Inside a drone's ball cage, a frame rests against five round struts. This part holds one strut down on the frame; with five a ball, that makes 15,000 a year.

Datum: the strut's axis, level, with x outward. The strut is 4.8 mm thick and straight for about 28 mm. The frame cradles it from below. Inboard, the frame has a flat seat 0.3 mm below the axis, 30 mm wide and reaching back to x = -19.5, where its two corners are rounded to 4 mm. Two 3.4 mm holes go through it at x = -13.2, y = ±8. The frame's deck around the seat is 3 mm above the axis.

A hit on the battery sends 140 N into the frame. Assume that half of it, 70 N, lifts one strut against this part. It must grip without rattling, though strut and seat vary a little, and come off for repairs.

To grip in spite of tolerances, the part works as a lever. A heel 0.3 mm high stands on the seat 4.3 mm behind the two M3 screws, and an 18 mm wide half-round jaw lies over the strut 13.2 mm in front of them. Elsewhere the underside is clear of the seat, so tightening the screws rocks the jaw down onto the strut.

The body is 29.4 mm wide and 3 mm thick, flush with the deck. At the screw holes 22.6 mm of width is left, or 34 mm3. A lift of 70 N on 13.2 mm gives 27 MPa there, before the screws' own preload. The preload bends the same section: to press the jaw down with 70 N, the two screws together must pull 285 N, and that too gives 27 MPa, to which the lift then adds little. PA6-GF30 carries that when damp and creeps less under the screws than plain nylon. Each screw is therefore tightened to only about 0.1 N m beyond the drag of the lock nut under the frame. At 0.5 N m, common for M3, it would pull five times as hard and could crack the part.

It is injection moulded and parted on its underside. The wall over the strut is 1.6 mm. A shallow dimple, 12 x 4 mm, is sunk in the top.

CAD program (OpenSCAD, mm):

```openscad
// Cage clamp. From the strut's axis; x outward.

$fn = 96;

DRAFT = 1;
M3_MOULDED = 3.4;
NODE_R = 196.5;
RING_R = 20;
STRUT_D = 4.8;
SIDES = 5;
FIFTH = 360 / SIDES;
EDGE = 4 * NODE_R / sqrt(58 + 18 * sqrt(5));
EDGE_HALF = asin(EDGE / 2 / NODE_R);
NODE_TILT = asin(EDGE / 2 / sin(FIFTH / 2) / NODE_R);
STUB_TILT = NODE_TILT + EDGE_HALF;
STRUT_TILT = atan(tan(NODE_TILT) * cos(FIFTH / 2));
BAR_R = NODE_R * cos(EDGE_HALF) + RING_R * sin(EDGE_HALF);
CLAMPED_DIP = 90 - 2 * STUB_TILT - STRUT_TILT;
STRUT_U = BAR_R * cos(CLAMPED_DIP);
DECK = 3;
HOOP_R = 189.5;
PAD_U = 172;
PAD_W = 34;
PAD_CORNER = 6;
CLAMP_SLIT = 0.3;
CLAMP_W = 18;
CLAMP_WALL = 1.6;
CLAMP_SCREWS = [[180.3, -8], [180.3, 8]];
DIMPLE_U = 185.5;
DIMPLE_L = 12;
DIMPLE_W = 4;
DIMPLE_DEPTH = 0.8;
PLAY = 0.3;
eps = 0.01;

outer = STRUT_D / 2 + CLAMP_WALL;

// The pad narrows upward; its inner corners are round, its outer ones square.
module pad() {
    r = PAD_CORNER - 2 - PLAY;
    r_top = r - DECK * tan(DRAFT);
    w = PAD_W / 2 - 2 - PLAY;
    hull()
        for (y = [-w + r, w - r]) {
            translate([PAD_U + 2 + PLAY + r, y, 0])
                cylinder(r1 = r, r2 = r_top, h = DECK);
            translate([HOOP_R - 0.5 - r, y, 0])
                rotate(45)
                    cylinder(r1 = r * sqrt(2), r2 = r_top * sqrt(2), h = DECK, $fn = 4);
        }
}

module hoop() {
    rotate([90, 0, 0])
        linear_extrude(CLAMP_W, center = true) {
            intersection() {
                circle(outer);
                translate([-outer, 0])
                    square([2 * outer, outer]);
            }
            translate([-6, 0])
                square([6, DECK]);
        }
}

module dimple() {
    translate([DIMPLE_U - STRUT_U, 0, DECK - DIMPLE_DEPTH])
        linear_extrude(DIMPLE_DEPTH + eps)
            hull()
                for (side = [-1, 1])
                    translate([0, side * (DIMPLE_L - DIMPLE_W) / 2])
                        circle(d = DIMPLE_W);
}

difference() {
    union() {
        translate([-STRUT_U, 0, 0])
            pad();
        hoop();
        // the heel on which the clamp rocks onto the strut
        translate([PAD_U + 4 - STRUT_U - 1, -(PAD_W - 12) / 2, -CLAMP_SLIT])
            cube([2, PAD_W - 12, CLAMP_SLIT + eps]);
    }
    rotate([90, 0, 0])
        cylinder(d = STRUT_D, h = CLAMP_W + 2 * eps, center = true);
    for (p = CLAMP_SCREWS)
        translate([p[0] - STRUT_U, p[1], -eps])
            cylinder(d = M3_MOULDED, h = DECK + 2 * eps);
    dimple();
}
```
